This cover closes a service opening in the side of a drone's motor housing.

Datum: the rotor shaft's axis, heights z from the tilt axis.
- The housing's skin is round: radius 21.9 mm at z -12, 25.9 at 8, 28.1 at 28, 28.6 at 45 and 28.3 at 60.5. Its centre lies inboard of the shaft by 2.3, 1, 0.2, 0 and 0 mm at these heights.
- The opening is 38 x 58 mm with R8 corners, its middle at z 22, facing 60° anticlockwise from outboard, seen from the propeller.
- A ledge, 1.5 mm wide, runs round it 1.25 mm under the skin.
- Two 1.75 mm pilot holes for 2.2 mm tapping screws lie on the opening's upright middle line, at z -3 and 47. The upper one is level; the lower one stands square to the tapering skin, so its outer end points 14° downward, away from the propeller. The screws' heads are 4.2 mm across and flat underneath.
- The propeller's wash blows over it, so the surface should run on without a step.

Yearly need: 100.

The cover is a piece of the housing's own skin, curved both ways and changing along its height. Sintering it in PA12 gives that shape directly and the same surface as the housing once painted.

It is 1.2 mm thick. On a ledge 1.25 mm deep this brings its outside level with the skin and leaves 0.05 mm for paint. All round it is 0.25 mm smaller than the opening, 37.5 x 57.5 mm, so it drops in without force although both pieces are sintered.

Two screws, 50 mm apart near its ends, are enough, because the ledge supports the whole edge and only the wash pulls at it. Their 2.6 mm holes clear the 2.2 mm thread. Round each hole a flat seat, 4.6 mm across, is sunk 0.2 mm into the curved surface, so the flat-bottomed head bears evenly and does not tilt the screw. The rest is plain, without ribs.

The part in CadQuery (millimetres):

```python
"""Right nacelle cover. The rotor's shaft stands at x = 168, y = 0; +x is outboard, and z counts from the tilt axis toward the propeller."""

import math
import cadquery as cq

CLEAR = {2: 2.4, 2.2: 2.6, 2.5: 2.9, 3: 3.4}  # clearance holes
ROTOR_X = 168
NACELLE = [(-57, 9.2, -5.4), (-45, 13, -4.8), (-30, 17.2, -3.7), (-12, 21.9, -2.3), (8, 25.9, -1),
           (28, 28.1, -0.2), (45, 28.6, 0), (60.5, 28.3, 0)]  # height, radius, shift
NACELLE_WALL = 1.2
DOOR_ANGLE, DOOR_Z, DOOR_W, DOOR_H, DOOR_R = 60, 22, 38, 58, 8  # the cover over plug and clamp screw
DOOR_PLAY = 0.25
DOOR_SPOT = 0.2
DOOR_SEATS = [(-3, 23, 14), (47, 28.6, 0)]
MOUNT_D = 56.5


def polar(r, degrees):
    return r * math.cos(math.radians(degrees)), r * math.sin(math.radians(degrees))


DOOR = cq.Plane((ROTOR_X, 0, DOOR_Z), (*polar(1, DOOR_ANGLE + 90), 0), (*polar(1, DOOR_ANGLE), 0))  # its z points out of the opening, its y toward the propeller
DOOR_SCREWS = [cq.Workplane(DOOR).transformed(rotate=(lean, 0, 0), offset=(0, z - DOOR_Z, reach))
               for z, reach, lean in DOOR_SEATS]


def bore(body, screws, d, z0, z1):
    """Cuts a cylinder from z0 to z1 along each screw's axis."""
    for screw in screws:
        body = body.cut(screw.workplane(offset=z0).circle(d / 2).extrude(z1 - z0))
    return body


def bulb(wall):
    rings = [cq.Wire.makeCircle(r - wall, cq.Vector(ROTOR_X + dx, 0, z), cq.Vector(0, 0, 1)) for z, r, dx in NACELLE]
    return cq.Workplane(obj=cq.Solid.makeLoft(rings))


def doorway(grow):
    """The prism of the nacelle's cover, grown all round."""
    outline = cq.Sketch().rect(DOOR_W + 2 * grow, DOOR_H + 2 * grow).vertices().fillet(DOOR_R + grow)
    return cq.Workplane(DOOR).placeSketch(outline).extrude(MOUNT_D)


def make_right_nacelle_cover():
    """Behind it the motor is plugged in and its cradle clamped on the tilt shaft."""
    cover = bulb(0).intersect(doorway(-DOOR_PLAY)).cut(bulb(NACELLE_WALL))
    cover = bore(cover, DOOR_SCREWS, 4.6, -DOOR_SPOT, 3)
    return bore(cover, DOOR_SCREWS, CLEAR[2.2], -3, 1)


result = make_right_nacelle_cover()
```
